- Job: drives the output gear of a small wheel gearmotor, and turns together with the wheel of the mesh before.
- Runs on a fixed, hardened 3 mm pin, in grease, at about 570 rpm.
- Datum: front face of the wheel that it carries, z = 0. That wheel is 4 mm thick, lies behind the datum and has a 5.00 mm bore.
- Output gear: 34 teeth, module 0.6, 20°, shift -0.3, on an axis 13.8 mm away, from z = 0.6 to 6.8.
- A fixed thrust face stands at z = 6.95; leave 0.15 mm of play.
- Tooth force: 48 N lasting, 202 N with the motor stalled. The same torque comes in through the wheel's bore.
- Needed: 8,000 a year.

The centre distance leaves 12 teeth for the pinion: 2 x 13.8/0.6 - 34. So few teeth are undercut unless shifted by about 0.3, which is also what the output gear's -0.3 calls for.

Each tooth works 2.8 times as often as one of the gear's, and the bore is a bearing too. Both need a hard surface on a tough core, hence 16MnCr5: turned, knurled, hobbed, case-hardened, and honed in the bore.

- Teeth 6.8 mm long cover the whole gear and stop 0.15 mm short of the thrust face.
- The 3.04 mm bore leaves 1.5 mm of metal under the tooth roots.
- At a stall the root stress is about 202/(6.2 x 0.6 x 0.3) = 180 MPa.
- Behind the teeth, a knurled neck, 5.04 mm across and 4 mm long, presses into the wheel. Its end is bevelled by 0.3 mm to start straight.

The part in CadQuery (millimetres):

```python
"""Final pinion."""

from math import acos, cos, degrees, pi, radians, sin, tan
import cadquery as cq

LEAD_IN = 0.3
THRUST_PLAY = 0.15
MESHES = [(10, 28), (12, 30), (12, 30), (12, 34)]
MODULES, SHIFTS = [0.5, 0.5, 0.5, 0.6], [0.3, 0.4, 0.4, 0.3]
FACES = [2, 2.2, 4, 6.2]
GEAR_GAP = 0.6
PRESSURE_ANGLE, THINNING = 20, 0.02
GEAR_BORE_D, WHEEL_BORE_D = 3.04, 5  # the running bore is honed; its wheel, pressed on, closes it by 0.01
KNURL_PRESS = 0.04  # a knurl is drawn as a plain seat, so much larger than its hole
MOTOR_PINION_L = 3
PINION_L = [MOTOR_PINION_L, *[FACES[k] + 2 * GEAR_GAP - THRUST_PLAY for k in (1, 2)], FACES[3] + GEAR_GAP]


def polar(radius, angle):
    return (radius * cos(radians(angle)), radius * sin(radians(angle)))


def gear_outline(teeth, module, shift):
    """Involute teeth, the first on +x."""
    pitch_r, angle = module * teeth / 2, radians(PRESSURE_ANGLE)
    base_r, root_r, tip_r = pitch_r * cos(angle), pitch_r + module * (shift - 1.25), pitch_r + module * (shift + 1)
    thickness = module * (pi / 2 + 2 * shift * tan(angle)) - THINNING

    def half_tooth(r):
        roll = acos(min(base_r / r, 1))
        return degrees(thickness / (2 * pitch_r) + tan(angle) - angle - tan(roll) + roll)

    flank = [(r, half_tooth(r)) for r in (root_r + (tip_r - root_r) * k / 5 for k in range(6))]
    outline = cq.Workplane("XY").moveTo(*polar(root_r, -flank[0][1]))
    for k in range(teeth):
        middle, following = k * 360 / teeth, (k + 1) * 360 / teeth
        rising = [polar(r, middle - a) for r, a in flank]
        falling = [polar(r, middle + a) for r, a in flank[::-1]]
        outline = (
            outline.spline(rising[1:], includeCurrent=True)
            .threePointArc(polar(tip_r, middle), falling[0])
            .spline(falling[1:], includeCurrent=True)
            .threePointArc(polar(root_r, (middle + following) / 2), polar(root_r, following - flank[0][1]))
        )
    return outline.close()


def pinion_outline(stage):
    return gear_outline(MESHES[stage][0], MODULES[stage], SHIFTS[stage])


stage = 3

neck_r, neck_l = (WHEEL_BORE_D + KNURL_PRESS) / 2, FACES[stage - 1]
neck = (
    cq.Workplane("XZ")
    .polyline([(0, 0), (neck_r, 0), (neck_r, LEAD_IN - neck_l), (neck_r - LEAD_IN, -neck_l), (0, -neck_l)])
    .close()
    .revolve(360, (0, 0), (0, 1))
)
pinion = (
    pinion_outline(stage)
    .extrude(PINION_L[stage])
    .union(neck)
    .faces("<Z")
    .workplane(origin=(0, 0, 0))
    .hole(GEAR_BORE_D)
)

result = pinion
```
